This gear takes the drive from a servo motor to the first wrist axis of a robot arm. Distances count from the motor's flange face.
- The motor shaft is 24 mm in diameter and ends at 36 mm. Its key is 8 × 7 × 20 mm, centred at 20 mm, with its top 15 mm from the axis. The shaft's end is tapped M8, 24 mm deep.
- The motor's pilot takes up the first 7 mm.
- The mating gear has 40 teeth, module 1.5, 20°, from 68 to 86 mm, on a centre distance of 57 mm.
- Motor peak torque is 20 N m, top speed 4000 rpm, with constant reversals, in grease.
- The gear comes out with the motor, through a 104 mm opening.
- 1,500 a year.

A centre distance of 57 mm with 40 teeth on the other gear leaves 36 here. The mate lies well beyond the shaft's end, so a 40 mm hub carries the teeth out to 67–85 mm, where 17 mm engage. The tooth force is 20 / 0.027 = 741 N, about 77 MPa at the root. Case-hardened 16MnCr5 is chosen for the flanks' wear under reversals.

The 24 mm bore is blind. A 9 mm hole leads on to a 16 mm counterbore with its floor at 71 mm, where an M8 × 50 pulls the gear onto the shaft with 15 mm of thread. The head lies below the gear's face.

A keyway in a blind bore needs somewhere for the slotting tool to run out, so the bore is undercut to 32 mm from 31 to 36 mm. The hub keeps 4 mm of wall there. Hobbing follows while the steel is soft; after hardening the bore is ground.

CAD program (CadQuery, mm):

```python
"""J4 pinion."""

from math import acos, cos, degrees, pi, radians, sin, tan
import cadquery as cq


def polar(radius, angle):
    return radius * cos(radians(angle)), radius * sin(radians(angle))


EDGE = 0.5  # chamfer on turned edges
BACKLASH = 0.05

# Spur teeth, 20 degrees, between two heights
module, teeth, z0, z1 = 1.5, 36, 67, 85
radius = module * teeth / 2
tip = module * (teeth + 2) / 2
root = radius - 1.25 * module

# A round-ended parallel key on the +X side of a shaft, with its middle at z
shaft, key_width, key_height, sunk, key_length, key_z = 24, 8, 7, 4, 20, 20
shaft_length = 36
roof = shaft / 2 - sunk + key_height + 0.3

# The undercut at the floor of a pinion's bore, into which the slotting tool runs out
relief_d = round(2 * roof + 1)
relief_z = key_z + key_length / 2 + 1


def half_tooth(module, teeth, radius, thinned):
    """Half the angle that an involute tooth fills at this radius, in degrees."""
    pressure = radians(20)
    roll = acos(min(module * teeth / 2 * cos(pressure) / radius, 1))
    return degrees((pi * module / 2 - thinned) / (module * teeth) + tan(pressure) - pressure - tan(roll) + roll)


# (radius, height) along turned steps, with every standing corner chamfered
outside = [
    (20 - EDGE, 8), (20, 8 + EDGE), (20, z0),
    (tip - EDGE, z0), (tip, z0 + EDGE), (tip, z1 - EDGE), (tip - EDGE, z1),
]
inside = [
    (shaft / 2 + EDGE, 8), (shaft / 2, 8 + EDGE), (shaft / 2, shaft_length),
    (4.5, shaft_length), (4.5, 71),  # a screw's hole stays as drilled
    (8, 71), (8, z1 - EDGE), (8 + EDGE, z1),
]

piece = (
    cq.Workplane("XZ")
    .polyline(outside + inside[::-1])
    .close()
    .revolve(360, (0, 0, 0), (0, 1, 0))
)

relief = cq.Workplane("XY", origin=(0, 0, relief_z)).circle(relief_d / 2).extrude(shaft_length - relief_z)
keyway = cq.Workplane("XY").box(roof, key_width, relief_z, centered=(False, True, False))
piece = piece.cut(relief).cut(keyway)

# One slot for each tooth, from the root circle outward; a tooth stands on +X
foot = max(root, radius * cos(radians(20)))
sides = [
    (r, 180 / teeth - half_tooth(module, teeth, r, BACKLASH))
    for r in (foot, radius, radius + 1.05 * module)
]
right = [polar(r, -a) for r, a in sides]
left = [polar(r, a) for r, a in sides]

gap = (
    cq.Workplane("XY", origin=(0, 0, z0))
    .moveTo(*polar(root, -sides[0][1]))
    .lineTo(*right[0])
    .threePointArc(right[1], right[2])
    .threePointArc((sides[-1][0], 0), left[2])
    .threePointArc(left[1], left[0])
    .lineTo(*polar(root, sides[0][1]))
    .close()
    .extrude(z1 - z0)
    .val()
)
gaps = (
    cq.Workplane("XY")
    .polarArray(0, 180 / teeth, 360, teeth)
    .eachpoint(lambda loc: gap.moved(loc))
)

result = piece.cut(gaps)
```
